Two air dampers on a charcoal grill, one on the lid and one under the bowl, each turn on one of these; 200,000 a year.
- Damper: 1 mm sheet with a 5.2 mm hole.
- On it lies a wave washer, 5.3 mm bore and 10 mm outside, which must stay squeezed to 0.7 mm.
- Shell: enamelled steel, 0.5 or 0.6 mm before coating, with a 3.7 mm hole.
- Behind the shell: a washer of 3.2 mm bore, 7 mm outside, 0.5 mm thick.
- Fitting must not chip the enamel, and the damper must turn with the same friction on both shells.
- Fire on one side, rain on the other.

The friction depends on the squeeze of the wave washer, so that must not vary with riveting or with the shell. A shoulder 5 mm in diameter and 1.7 mm long seats on the shell: 1 mm for the damper and 0.7 for the washer. Whatever happens behind it, the gap stays the same.

A low domed head, 10 mm across, covers the wave washer.

The tail is 3 mm, with a 1.8 mm bore. A hollow tail rolls over with little force, and it does so on the loose washer, not on the enamel. Set, it is 5 mm across, well over the washer's 3.2 mm bore.

It is headed from 304 stainless, which stands fire and rain without a coat.

CAD program (FreeCAD, mm):

```python
"""Damper rivet. Its tail is rolled over on a washer, which spares the enamel. Drawn as set on the bare 0.6 mm bowl: the enamel on both faces lengthens the grip, and the tail with it. Lid and bowl are alike thick once enamelled, as the lid's thinner sheet has the thicker coat."""

import FreeCAD as App
import Part
from FreeCAD import Vector

BOWL_T = 0.6
DAMPER_T = 1
PIVOT_HEAD_D, PIVOT_HEAD_H, PIVOT_DOME_R, WAVE_T = 10, 2, 9, 0.7
PIVOT_D = 5
PIVOT_L = DAMPER_T + WAVE_T
PIVOT_TAIL_D, PIVOT_BORE, PIVOT_SET_D, PIVOT_SET_H, PIVOT_WASHER_T = 3, 1.8, 5, 0.5, 0.5


def pivot_rivet(tail):
    """From the face of its shoulder, with a hollow tail of that length."""
    dome = Part.makeSphere(PIVOT_DOME_R, Vector(0, 0, PIVOT_L + PIVOT_HEAD_H - PIVOT_DOME_R))
    head = Part.makeCylinder(PIVOT_HEAD_D / 2, 2 * PIVOT_HEAD_H, Vector(0, 0, PIVOT_L)).common(dome)
    shank = Part.makeCylinder(PIVOT_D / 2, PIVOT_L)
    base = Vector(0, 0, -tail)
    hollow = Part.makeCylinder(PIVOT_TAIL_D / 2, tail, base).cut(
        Part.makeCylinder(PIVOT_BORE / 2, tail, base)
    )
    return head.multiFuse([shank, hollow])


grip = BOWL_T + PIVOT_WASHER_T
end = Vector(0, 0, -grip - PIVOT_SET_H)
rolled = Part.makeCylinder(PIVOT_SET_D / 2, PIVOT_SET_H, end).cut(
    Part.makeCylinder(PIVOT_BORE / 2, PIVOT_SET_H, end)
)

result = pivot_rivet(grip).fuse(rolled).removeSplitter()
Part.show(result)
```
